- The eye ties the piston rod of a robot's balancing cylinder to a pin on the moving arm.
- Pin: 40 mm, across a slot 48 mm wide that reaches 69 mm beyond the pin's centre.
- Bearing on the pin: needle type, 40 × 50 × 30, with a 4 mm seal of the same diameters at each side.
- Rod: 40 mm thick, with an M24 end that reaches 30 mm past its shoulder. The shoulder lies 62 mm from the pin's centre.
- Pull: 24 to 31 kN in normal use, 39 kN when the gas is hot. It never pushes.
- Rocks through about 165° as the arm moves, millions of times.
- Factory dust and splashes; greased bearing.
- One per robot, 2,000 a year.

The pull never reverses, so the eye can be a simple flat piece with a bore and a thread. At 40 mm thick it holds the 30 mm bearing with a seal at each side, and leaves 4 mm to each wall of the slot.

The round end is 84 mm across, with 17 mm of steel beside the 50 mm bore. At 39 kN that section sees 39,000 / (2 × 17 × 40) = 29 MPa. The neck is 44 mm wide, and round the M24 hole it carries 30 MPa. Both are low, which suits a part loaded millions of times. Radii of 12 mm blend the neck into the eye.

The M24 thread is the critical place, so the plate is 42CrMo4, bought tempered. The thread is 33 mm deep, enough for the rod to seat on its shoulder, and is locked with compound. The outline is flame-cut from the plate, which is first heated to about 250 °C and afterwards cools slowly, because this steel hardens and can crack along a cold cut. The neck's end is cut 3 mm too long and milled back to 62 mm from the bore's centre, square to the thread: the rod's shoulder seats there, and a slanting face would bend the thread. Then the bore and thread are machined.

CAD program (CadQuery, mm):

```python
"""Rod eye."""

import cadquery as cq

ROD_D = 40
ROD_THREAD = 24
PITCH = 3
ROD_EYE_D, ROD_EYE_W, ROD_EYE_NECK, NEEDLE = 84, 40, 62, (40, 50, 30)
LEAD = 0.5  # chamfer at the mouth of a fit
THREAD_DEPTH = 33
DRILLED = 42  # depth of a tap drill that goes on as a passage

# eye and neck
neck = cq.Workplane("XY").box(ROD_EYE_NECK, ROD_D + 4, ROD_EYE_W).translate((-ROD_EYE_NECK / 2, 0, 0))
eye = (
    cq.Workplane("XY")
    .circle(ROD_EYE_D / 2)
    .extrude(ROD_EYE_W / 2, both=True)
    .union(neck)
    .edges("|Z")
    .filter(lambda e: -ROD_EYE_D / 2 < e.Center().x < 0)
    .fillet(12)
)

# bearing seat
eye = (
    eye.cut(cq.Workplane("XY").circle(NEEDLE[1] / 2).extrude(ROD_EYE_W, both=True))
    .faces(">Z")
    .edges("%CIRCLE")
    .filter(lambda e: abs(e.radius() - NEEDLE[1] / 2) < 0.01)
    .chamfer(LEAD)
)

# rod thread
neck_end = cq.Workplane("YZ", origin=(-ROD_EYE_NECK, 0, 0))
eye = eye.cut(neck_end.circle(ROD_THREAD / 2).extrude(THREAD_DEPTH))
eye = eye.cut(neck_end.circle((ROD_THREAD - PITCH) / 2).extrude(DRILLED))

result = eye
```
